Ten loose wires, a bundle 4.6 across, pass down through two stacked circuit boards into a robot joint's hollow shaft. Below the boards they twist by up to a full turn either way. This part protects them from the boards' edges and holds the bundle still above the boards.
- Lower board: 1.6 thick, top face at 0, round hole 16 across.
- Upper board: underside at 6, 1.6 thick, hole 16 across with one flat 6.8 from the centre.
- The upper board must lift off without tools on this part.
- The bundle is fixed with a cable tie above the upper board.
- Quantity: 1,200 a year.

The boards themselves can hold the guide. A collar 18 across and 5.8 high lies between them with 0.2 of end play, so it needs no screw, and the upper board lifts straight off, past a tie that lies sunk in the guide. Stems of 15.4 pass both 16 mm holes with 0.3 all round.

The twisting wires try to turn the guide. A flat 6.6 from the centre, on the upper stem, meets the flat in the upper board and stops it.

Above that board the stem stays whole for 1.5, then all but one side is milled away. The tongue that is left stands 7 high and 2.2 thick at its middle, and the tie goes round it and the bundle. On a plain tongue the tie would block the upper board: it lies about 1.1 thick on the outside, where the hole leaves 0.3, so it would have to be cut first. A groove round the tongue's outside at mid-height, 3 wide at its floor and 1.2 deep, therefore takes a 2.5 wide tie with its head on the bundle's side. It is turned, to 13.0 across, before the tongue is milled, so the tie lies 0.1 under the tongue's outside all the way round; in a groove milled straight across, it would still stand out near the tongue's edges. That leaves 1.0 of acetal under the tie.

The 11 bore gives the 4.6 bundle room to move. Its lower end is chamfered, but the milling alone would leave a sharp edge round its upper mouth, 1.5 above the upper board, where the wires go in. So a groove 0.5 deep with sloping flanks is turned in the bore at that height first, and the milling leaves its lower flank as a 0.5 chamfer. A chamfer milled afterwards could not reach the corners beside the tongue. The groove's floor is 0.2 wide, so that milling a little high leaves no thin lip, and the tongue keeps 1.7 of its thickness there.

Acetal is smooth against wire insulation and turns cleanly from rod, which suits 1,200 small round pieces; only the flat and the tongue need milling.

The part in CadQuery (millimetres):

```python
"""Cable guide."""

import cadquery as cq

GLIDE = 0.6
EDGE = 0.5
PCB_T = 1.6
BOARD_BORE = 16
BOARD_FLAT = 6.8
STANDOFF_L, GUIDE_BORE, GUIDE_RIM, TONGUE_Y, TONGUE_H = 6, 11, 1.5, 4.5, 7
TIE_GROOVE = (3, 1.2)  # width and depth, for a 2.5 wide tie
DRIVE_LIFT = STANDOFF_L

# Its collar is shut in between the two boards; z is 0 on the lower board's top face.
stem, collar, bore = (BOARD_BORE - GLIDE) / 2, BOARD_BORE / 2 + 1, GUIDE_BORE / 2
collar_z, mouth, (width, depth) = DRIVE_LIFT - 0.2, DRIVE_LIFT + PCB_T + GUIDE_RIM, TIE_GROOVE
tie_z, end = mouth + (TONGUE_H - width) / 2, mouth + TONGUE_H

# (radius, z)
outer = [
    (stem - EDGE, -PCB_T),
    (stem, -PCB_T + EDGE),
    (stem, 0),
    (collar - EDGE, 0),
    (collar, EDGE),
    (collar, collar_z - EDGE),
    (collar - EDGE, collar_z),
    (stem, collar_z),
    (stem, tie_z - EDGE),
    (stem - EDGE, tie_z),
    (stem - depth, tie_z),
    (stem - depth, tie_z + width),
    (stem - EDGE, tie_z + width),
    (stem, tie_z + width + EDGE),
    (stem, end - EDGE),
    (stem - EDGE, end),
]
inner = [
    (bore + EDGE, -PCB_T),
    (bore, -PCB_T + EDGE),
    (bore, mouth - EDGE),
    (bore + EDGE, mouth),  # milling leaves this groove's lower flank as the mouth's chamfer
    (bore + EDGE, mouth + 0.2),
    (bore, mouth + 0.2 + EDGE),
    (bore, end - EDGE),
    (bore + EDGE, end),
]

guide = (
    cq.Workplane("XZ")
    .polyline(outer + inner[::-1])
    .close()
    .revolve(360, (0, 0), (0, 1))
)

# (y, z) of two steps: the flat that keys it to the upper board, and the tongue that the bundle is tied to.
for y, z in [(0.2 - BOARD_FLAT, collar_z), (TONGUE_Y, mouth)]:
    guide = guide.cut(
        cq.Workplane("XY").box(20, 20, 20, centered=(True, False, False)).translate((0, y - 20, z))
    )

result = guide
```
